A toy's wheels spin on plastic axles and need something to keep them on. The same piece also serves as a spacer under bolted brackets, and as a pulley for string in other models.

- The axle's tip is 9 mm in diameter. It has a groove 0.6 mm deep, whose middle lies 5.4 mm from the face that retains the wheel. The groove's outer flank is the steeper one.
- It sits in a recess of 22 mm diameter in the wheel.
- As a spacer it is 6 mm thick, with an 8 mm thread passing through.
- A child pushes it on with about 25 N and pulls it off with about 40 N, at least 100 times.
- No separate spring or clip.

Eight to a robot, 800,000 a year.

The click has to be part of the piece, so two spring tongues stand in a keyhole beside the bore. Each is 1 mm thick and 3.4 mm wide, rooted 0.8 mm above the inner face, with a bead that drops into the axle's groove. The bead must yield 0.57 mm over 4.6 mm of tongue, a strain of 1.5 × 1 × 0.57/4.6² = 4%. That is much for most plastics; acetal springs back from it. Behind each tongue there is more than 1 mm of room to bend.

The bead's leading ramp is 1.1 mm long and its other one 0.5 mm, so it goes on more easily than it comes off.

The outside is 20 mm, which clears the wheel's recess, with a string groove 2.2 mm deep between 1.1 mm lips. Two jaws form that groove. Pins from both ends meet at the beads. The tongues are flat and the bore is round, so at each tongue's edges a fully round 0.8 mm ring at its root would stand up to 0.25 mm in front of its face, an undercut that would trap the inner pin. The ring is therefore cut back flush with each tongue's face, as a flat 3.4 mm wide and 4.6 mm from the axis.

The model, in build123d:

```python
"""Pulley."""

from math import radians, tan
from build123d import *

DRAFT = 0.6
JOURNAL_D = 9
RUN_PLAY = 0.3
PULLEY_D, PULLEY_H, PULLEY_LIP, PULLEY_GROOVE = 20, 6, 1.1, 2.2
KEY_L, KEY_W = 13.6, 5.6
TONGUE_T, TONGUE_W, TONGUE_ROOT, TONGUE_SUNK = 1, 3.4, 0.8, 0.1
BEAD, BEAD_IN, BEAD_OUT = 0.6, 1.1, 0.5  # the pulley's click and its two ramps: about 25 N on, 40 N off
BEAD_AT = PULLEY_H - TONGUE_SUNK - BEAD_OUT

bore, tip = (JOURNAL_D + RUN_PLAY) / 2, PULLEY_H - TONGUE_SUNK
with BuildPart() as part:
    with BuildSketch(Plane.XZ):
        Polygon((bore, 0), (PULLEY_D / 2, 0), (PULLEY_D / 2, PULLEY_H), (bore + PULLEY_H * tan(radians(DRAFT)), PULLEY_H), align=None)
        with Locations((PULLEY_D / 2, PULLEY_H / 2)):
            Ellipse(PULLEY_GROOVE, PULLEY_H / 2 - PULLEY_LIP, mode=Mode.SUBTRACT)
    revolve(axis=Axis.Z)
    # Keyhole, with a spring tongue in each of its ends
    with BuildSketch(Plane.XY.offset(PULLEY_H)):
        RectangleRounded(KEY_L, KEY_W, 0.6)
    extrude(amount=TONGUE_ROOT - PULLEY_H, taper=1, mode=Mode.SUBTRACT)
    # The ring under the keyhole is cut back to each tongue's flat face, so that the inner pin can draw
    with BuildSketch():
        Rectangle(2 * bore + TONGUE_T, TONGUE_W - 0.02)
    extrude(amount=PULLEY_H, taper=1, mode=Mode.SUBTRACT)
    with BuildPart(mode=Mode.PRIVATE) as tongue:
        with BuildSketch(Plane.XZ):
            nose = JOURNAL_D / 2 - BEAD + 0.03
            Polygon((bore - 0.05, 0), (bore + TONGUE_T, 0), (bore + TONGUE_T - 0.2, tip), (bore - 0.1, tip), (nose, BEAD_AT),
                    (bore - 0.1, BEAD_AT - BEAD_IN), align=None)
        extrude(amount=TONGUE_W / 2, both=True)
        with BuildSketch():
            Rectangle(2 * PULLEY_D, TONGUE_W - 0.02)
        extrude(amount=PULLEY_H, taper=1, mode=Mode.INTERSECT)
    with PolarLocations(0, 2):
        add(tongue.part)

result = part.part
```
